A spring inside a vertical swivel shaft presses a vehicle's drive wheels to the floor. It needs an abutment above, which is also wound down to load the spring and up to release it.

- Origin on the swivel axis, at the level of the posts' tops; y toward the tail; mm.
- Three posts, 16 diameter with M8 threads, at (0, −69) and (±62, 102).
- A thrust bearing, 30 outside, pushes up at the origin with up to 1,050 N. A 16.95 stem under it reaches 7 above the posts' tops and has to be kept central; it turns with the shaft.
- Headroom to the deck: 16, including the screw heads (5.3).
- An actuator occupies x 72 and beyond as far as y −28, and x 76 and beyond as far as y 90.
- The tow pin's bracket stands in front, from y −85 forward and between x ±61; it reaches 8 above the posts' tops.
- Dry and indoors. 200 a year.

The part is a beam between one front post and two rear ones, loaded in between. Flat 8 mm S235, laser-cut and zinc-plated, does this without ribs. With the M8 heads it takes 13.3 of the 16 mm of headroom.

The front post carries 1,050 × 102/171 = 626 N. At the centre that makes 626 × 69 = 43 N m. The plate is 80 mm wide there, less the 17.3 mm hole, so the stress is about 65 MPa, and it sags only about 0.2 mm.

From there the outline narrows to 33 mm at the front post, where the moment runs out, and spreads to the two rear ones. It stays clear of the actuator all the way, and its front edge, at y −82, ends 3 mm short of the tow pin's bracket. The centre hole leaves the turning stem 0.35 mm of play. The 9 mm screw holes let the plate tilt slightly while the three screws are run down in turn. Corners are rounded to 10 mm.

CAD program (CadQuery, mm):

```python
"""Top plate."""

import cadquery as cq

PLATE = 8
POSTS = [(0, -69), (-62, 102), (62, 102)]
CLEAR = {3: 3.4, 4: 4.5, 5: 5.5, 6: 6.6, 8: 9}

(_, front), _, (x, back) = POSTS
outline = [
    (-12, front - 13),
    (12, front - 13),
    (40, 0),
    (x + 14, back - 8),
    (x + 14, back + 13),
    (-x - 14, back + 13),
    (-x - 14, back - 8),
    (-40, 0),
]

plate = (
    cq.Workplane("XY")
    .polyline(outline)
    .close()
    .extrude(PLATE)
    .edges("|Z")
    .fillet(10)
    .faces(">Z")
    .workplane(origin=(0, 0, 0))
    .hole(17.3)
    .pushPoints(POSTS)
    .hole(CLEAR[8])
)

result = plate
```
